- Closes the assembly hole in the roof of a robot's shoulder, against dust and fingers.
- Roof: two slopes of 30° meeting in a ridge rounded to 6. The hole is Ø68, vertical, centred on the ridge.
- Measured from the ridge's middle, taken as a sharp corner, along it and down each slope, mm: M3 threads at ±32 along, 37 down, on both slopes.
- Neighbours on the roof: a rubber pad starts 37.5 along on the rear slope; a buffer's boss starts 47 down the front slope.
- With the arm fully back, its cover lies parallel to the rear slope, 6.3 above it.
- No load but handling. Painted surroundings, indoors.
- 1,000 a year.

One strip of 1.5 DC01 sheet, laser cut, bent once over the ridge and painted, covers both slopes. A flat lid would need a flat seat on the casting.

The inside of the bend has the ridge's own radius of 6, so the sheet lies down on both sides.

Measured along the slope the hole reaches 34/cos 30° = 39.3. The lid goes down 45 and so overlaps by 5.7. It is 74 wide, which overlaps the hole by 3 at each side and stays 0.5 clear of the rubber pad.

Four 3.4 holes take M3 button heads. Sheet and head stand 1.5 + 1.65 = 3.15 above the roof, about half of the 6.3 that the arm leaves.

The part in CadQuery (millimetres):

```python
"""Roof lid. The origin is on the arm's axis, 91 above the middle of the ridge, taken sharp; x runs along the ridge, y to the front, z up."""

import math
import cadquery as cq

CLEARANCE = {3: 3.4, 4: 4.5, 5: 5.5, 8: 9}
THIN_SHEET = 1.5
RIDGE = -91
ROOF_SLOPE = 30
RIDGE_R = 6
ROOF_LID_WIDTH, ROOF_LID_SLOPE, ROOF_LID_HOLES = 74, 45, [(-32, 37), (32, 37)]  # a straight driver reaches them past the arm's round end, of radius 80 about the x axis
ROOFS = [
    cq.Plane(
        origin=(0, 0, RIDGE),
        xDir=(side, 0, 0),
        normal=(0, side * math.sin(math.radians(ROOF_SLOPE)), math.cos(math.radians(ROOF_SLOPE))),
    )
    for side in (1, -1)
]  # front, rear; v runs down the slope

eaves = [ROOFS[0].toWorldCoords((0, ROOF_LID_SLOPE, h)) for h in (0, THIN_SHEET)]
peak = RIDGE + THIN_SHEET / math.cos(math.radians(ROOF_SLOPE))
roof_lid = (
    cq.Workplane("YZ")
    .polyline([(0, RIDGE), *[(p.y, p.z) for p in eaves], (0, peak), *[(-p.y, p.z) for p in eaves[::-1]]])
    .close()
    .extrude(ROOF_LID_WIDTH / 2, both=True)
)
roof_lid = roof_lid.edges("|X").edges(">>Z[-2]").fillet(RIDGE_R)
roof_lid = roof_lid.edges("|X").edges(">Z").fillet(RIDGE_R + THIN_SHEET)
for roof in ROOFS:
    holes = cq.Workplane(roof).pushPoints(ROOF_LID_HOLES).circle(CLEARANCE[3] / 2).extrude(THIN_SHEET)
    roof_lid = roof_lid.cut(holes)

result = roof_lid
```
